- Closes the front of the drive box between a floor scrubber's rear wheels, carries three motor controllers and takes their heat away.
- Datum: rear axle's middle, x rearward, y across, z from the floor.
- Two upright plates, outer faces at y ±268, front edges at x -169, each with M6 threads at x -148, z 96 and 180.
- Controllers: 1.5 kg each, flat bases 164 × 96 on the plane x -170, centred at y -170, 0 and 170, z 138. Each has four M5 threads, at ±73 across and ±38 in height.
- Room: x -185 to -125, z 75 to 205; the tyres begin at y ±295.
- Spray, grit and knocks from below; shocks of 5 g.
- 300 a year.

Three controllers and the front itself, about 1 kg, pull at 5 g with (3 × 1.5 + 1) × 9.81 × 5 = 270 N. In a shock along x this bends the sheet over the 538 between its flanges. If its ends only rested there, 270 × 538 / 8 = 18,200 N mm on a section of 116 × 2² / 6 = 77 mm³ would make 235 MPa, and S235 yields at 235. But the flanges, screwed to the plates, keep the ends from turning. That leaves 270 × 538 / 12 = 12,100 N mm at the bends, or 157 MPa, so 2 mm holds, but only while all four M6 screws are tight. Heat and knocks decide the rest. Aluminium would spread the heat better, but this face looks at the wet, gritty side of the machine, and I prefer 2 mm S235, laser-cut, bent and powder coated. How warm the controllers get behind it has to be tested.

It is a shallow U. The front is 542 wide and 116 high, and its inner face is the plane on which the controllers lie flat. Two flanges, 38 deep, lap the outsides of the upright plates, so the four M6 screws go in from the sides. The screw heads end near y 274, well clear of the tyres. Twelve 5.5 mm holes take the controllers' screws from the front, so the unit is built on the bench and goes in as one. Two bends with an inner radius of 2 are all the forming it needs.

The U is 538 inside, 1 wider on each side than the plates. Their square front edges stand only 1 behind the front's inner face, so in a U of 536 they would cut into the bends by √(1² + 2²) - 2 = 0.24 mm, and 536 inside over 536 outside would leave no room for the coating. At 538 the bends clear the edges by 2 - √(1² + 1²) = 0.59 mm. A stainless shim strip under the whole of each flange, slid in before the M6 screws, fills what the coating leaves of the 1 mm gap. Shims round the screws alone would let the flanges rock, and they have to keep the front's ends from turning. With no shims, the screws would draw the flanges in, only 22 behind the front, and bow it by up to 538 / (4 × 22) = 6 mm, off the controllers' bases.

The part in CadQuery (millimetres):

```python
"""Axle cover."""

import cadquery as cq

SIDES = (-1, 1)
CLEAR = {5: 5.5, 6: 6.6}  # clearance holes, ISO 273

CROSS_HALF = 268
AXLE_COVER_T = 2
AXLE_COVER_GAP = 1  # on each side, so that the bends clear the plates' front edges; shim strips fill it
BOX_FRONT = -172
BOX_LOW = 78
BOX_SCREWS = [(-148, z) for z in (96, 180)]
CONTROLLER_SCREWS = [(y + a * 73, 138 + b * 38) for y in (-170, 0, 170) for a in SIDES for b in SIDES]

half = CROSS_HALF + AXLE_COVER_GAP + AXLE_COVER_T
depth = -134 - BOX_FRONT
height = 196 - (BOX_LOW + 2)

# bent sheet, open at the back, top and bottom
inside = (
    cq.Workplane("XY", origin=(BOX_FRONT + AXLE_COVER_T, 0, BOX_LOW + 1))
    .box(depth, 2 * (half - AXLE_COVER_T), height + 2, centered=(False, True, False))
    .edges("|Z and <X")
    .fillet(2)
)
cover = (
    cq.Workplane("XY", origin=(BOX_FRONT, 0, BOX_LOW + 2))
    .box(depth, 2 * half, height, centered=(False, True, False))
    .edges("|Z and <X")
    .fillet(2 + AXLE_COVER_T)
    .cut(inside)
)

# screw holes through both sides and through the front
box_holes = (
    cq.Workplane("XZ")
    .pushPoints(BOX_SCREWS)
    .circle(CLEAR[6] / 2)
    .extrude(half + 1, both=True)
)
controller_holes = (
    cq.Workplane("YZ", origin=(BOX_FRONT - 1, 0, 0))
    .pushPoints(CONTROLLER_SCREWS)
    .circle(CLEAR[5] / 2)
    .extrude(AXLE_COVER_T + 2)
)

result = cover.cut(box_holes).cut(controller_holes)
```
